Wanted: the upright web of a drone wing's main spar, between two bonded carbon caps of 8 x 1 mm. Measure s along the spar from its root end and z up from the chord plane, in mm.
- Length 856. The skins' inner faces lie at z = 32 and -17 at the root, and at 14 and -7.8 at the tip.
- Three ribs, 3 thick, cross at s = 114, 267 and 323, at 23.6° from square. They are half-lapped at z = 5 and keep their upper half.
- The root rib, just before s = 0, has a slot 24.2 high, centred at z = 5.
- At 3 g the outer wing brings 47 N of shear and 12 N m of bending at s = 267.
- Foam is poured into the closed wing and must get past the web.
- 300 a year, the same for left and right.

The caps take the bending: 12 N m over about 39 mm is some 310 N in each, or 38 MPa. That leaves the web to carry shear and hold the caps apart, which 3 mm plywood does easily. It also bonds well to both carbon and foam.

The web tapers from 46.6 mm deep at the root to 19.5 mm at the tip, which leaves room for the caps under the skins. Sixteen rounded holes, 28 mm long and about half the web's depth, let the foam run through and lock to it. Near s = 267 such a hole would leave about 55 mm² of wood, sheared by less than 1 MPa. Even so, holes are left out close to the ribs, where the slots already weaken the web.

Those slots run upward from z = 5 and are 4.8 mm wide, because the ribs cross at a slant. A 24 mm high tenon enters the root rib and sets the spar's height. One laser pass cuts it all.

CAD program (build123d, mm):

```python
"""Spar web. Tenoned into the root rib and half-lapped with the others, between two carbon caps."""

import math
from functools import cache
from build123d import *

UP, DOWN = 1, -1
GLUE = 0.1  # bond line
FIT = 0.14  # frames and ribs stand this far inside the skin
PLY = 3  # plywood of frames and ribs
SEAM_Y, TIP_Y = 195, 1004
BODY_LINES = [
    (0, 558, -278, 373, 111, -0.14, 44, 1.2, 338, 77, 0.2, 30, 1.2),
    (30, 547, -262, 373, 104.5, -0.14, 30, 1.2, 338, 72.5, 0.2, 21, 1.2),
    (55, 517, -231, 363, 87, -0.13, 9, 1.1, 331, 60.5, 0.19, 7, 1.25),
    (75, 468, -206, 334, 62, -0.1, 2.8, 0.9, 309, 42, 0.14, 2.5, 1.35),
    (95, 403, -187, 283, 43.5, -0.05, 1.2, 0.6, 271, 25, 0.07, 1.1, 1.5),
    (120, 362, -172, 234, 35, -0.01, 0.7, 0.3, 231, 18.5, 0.01, 0.7, 1.6),
    (155, 337, -160, 208, 33, 0, 0.5, 0.2, 208, 17.5, 0, 0.5, 1.6),
]
ROOT_LINE = (SEAM_Y, 315, -105, 190, 32, 0, 0.5, 0.2, 190, 17, 0, 0.5, 1.6)
TIP_LINE = (TIP_Y, -110, -312, -164, 13.5, 0, 0.5, 0.05, -164, 7.5, 0, 0.5, 1.6)
ROOT_FILLET = 48  # the trailing edge curves back by this much from the elevon to the seam
ELEVON_Y = 498
FRONT_JOINER, REAR_JOINER = (62, 5, 20, 443), (-25, 1, 12, 303)
RIBS = {  # they are whole between the spar and the front joiner
    "root": (SEAM_Y, [(220, 280)]),
    "inner": (REAR_JOINER[3], [(160, 220)]),
    "inner boom": (FRONT_JOINER[3], [(122, 156)]),
    "outer boom": (ELEVON_Y - 1 - PLY, [(-12, 14)]),
    "tip": (986, [(-210, -170)]),
}
SPAR_Y, SPAR_LAP_Z, CAP = (200, 984), 5, (8, 1)
SPAR_TENON = (1.4, 4.7, 24)  # in the root rib: its shoulder and end from the caps' end, and its height
SPAR_SWEEP = math.degrees(math.atan2(ROOT_LINE[3] - TIP_LINE[3], TIP_Y - SEAM_Y))


def wing_line(y):
    """The wing's section: straight from root to tip, but for the fillet of the trailing edge."""
    line = [a + (b - a) * (y - SEAM_Y) / (TIP_Y - SEAM_Y) for a, b in zip(ROOT_LINE, TIP_LINE)]
    line[2] -= ROOT_FILLET * (max(ELEVON_Y - y, 0) / (ELEVON_Y - SEAM_Y)) ** 2
    return line


@cache
def body_batten():
    """The body's rows and their slopes on a batten that is level at the centreline and runs into the wing."""
    rows = [*BODY_LINES, wing_line(SEAM_Y)]
    slopes = [[1] + [0] * 12 for _ in BODY_LINES] + [[b - a for a, b in zip(wing_line(SEAM_Y - 0.5), wing_line(SEAM_Y + 0.5))]]
    for _ in range(30):
        for i in range(1, len(rows) - 1):
            p, q = rows[i][0] - rows[i - 1][0], rows[i + 1][0] - rows[i][0]
            slopes[i] = [(3 * (q * (b - a) / p + p * (c - b) / q) - q * m - p * n) / (2 * (p + q)) for a, b, c, m, n in zip(*rows[i - 1 : i + 2], slopes[i - 1], slopes[i + 1])]
    return rows, slopes


@cache
def line_at(y):
    y = abs(y)
    if y >= SEAM_Y:
        return wing_line(y)
    rows, slopes = body_batten()
    i = sum(row[0] <= y for row in rows) - 1
    step = rows[i + 1][0] - rows[i][0]
    t = (y - rows[i][0]) / step
    return [(1 + 2 * t) * (1 - t) ** 2 * a + t * t * (3 - 2 * t) * b + step * t * (1 - t) * ((1 - t) * m - t * n) for a, b, m, n in zip(rows[i], rows[i + 1], slopes[i], slopes[i + 1])]


def half_line(line, side):
    """Nose, tail, crest, height, fullness, tail height and tail slope of the back or the belly."""
    return *line[1:3], *(line[3:8] if side == UP else line[8:13])


def rise(x, nose, tail, crest, height, full, end, slope):
    """Height of a half section: an elliptic nose, a reflexed run aft, and a rounded trailing edge."""
    if x > crest:
        s = min((x - crest) / (nose - crest), 1)
        return height * math.sqrt(1 - s * s) * (1 + full * s * s)
    run, edge = (crest - x) / (crest - tail), min(max((x - tail) / (end + 1), 0), 1)
    return (end + (height - end) * (1 - (3 - slope) * run**2 + (2 - slope) * run**3)) * math.sqrt(edge * (2 - edge))


def skin_z(x, y, side, out=0.0):
    """z of the skin's inner face over (x, y), or of a face that lies further out by `out`."""
    at = lambda x, y: rise(x, *half_line(line_at(y), side))
    lean = math.hypot(1, at(x + 0.5, y) - at(x - 0.5, y), at(x, y + 0.5) - at(x, y - 0.5)) if out else 1
    return side * (GLUE + at(x, y) + out * lean)


def spar_edge(side):
    """The middle of a spar cap's outer face, at the root and at the tip."""
    return [Vector(x := line_at(y)[3], y, skin_z(x, y, side, -FIT)) for y in SPAR_Y]


SPAR_LENGTH = (SPAR_Y[1] - SPAR_Y[0]) / math.cos(math.radians(SPAR_SWEEP))


def skew_slot(width):
    """The notch that a piece of this width needs where it crosses a rib at the spar's sweep."""
    return width / math.cos(math.radians(SPAR_SWEEP)) + PLY * math.tan(math.radians(SPAR_SWEEP)) + 2 * GLUE


def spar_edges():
    """z of the web's top and bottom, at the root and at the tip."""
    return [[p.Z - side * (CAP[1] + 0.05) for p in spar_edge(side)] for side in (UP, DOWN)]


def spar_laps():
    return [(y + PLY / 2 - SPAR_Y[0]) / math.cos(math.radians(SPAR_SWEEP)) for y, _ in RIBS.values() if SPAR_Y[0] < y < SPAR_Y[1]]


def spar_holes(inset=0.0):
    """The foam runs through them."""
    with BuildSketch() as holes:
        for s in range(35, round(SPAR_LENGTH) - 20, 42):
            top, bottom = (root + (tip - root) * s / SPAR_LENGTH for root, tip in spar_edges())
            if min(abs(s - lap) for lap in spar_laps()) > 24:
                with Locations((s, (top + bottom) / 2)):
                    SlotOverall(28 - 2 * inset, round((top - bottom) * 0.52) - 2 * inset)
    return holes.sketch


(top, bottom), (shoulder, end, tenon) = spar_edges(), SPAR_TENON
with BuildPart() as part:
    with BuildSketch(Plane.XZ):
        Polygon((-shoulder, bottom[0]), (0, bottom[0]), (SPAR_LENGTH, bottom[1]), (SPAR_LENGTH, top[1]), (0, top[0]), (-shoulder, top[0]), align=None)
        with Locations((0, SPAR_LAP_Z)):
            Rectangle(2 * end, tenon)
        with Locations([(s, SPAR_LAP_Z) for s in spar_laps()]):
            Rectangle(skew_slot(PLY), 40, align=(Align.CENTER, Align.MIN), mode=Mode.SUBTRACT)
        add(spar_holes(), mode=Mode.SUBTRACT)
    extrude(amount=PLY / 2, both=True)

result = part.part
```
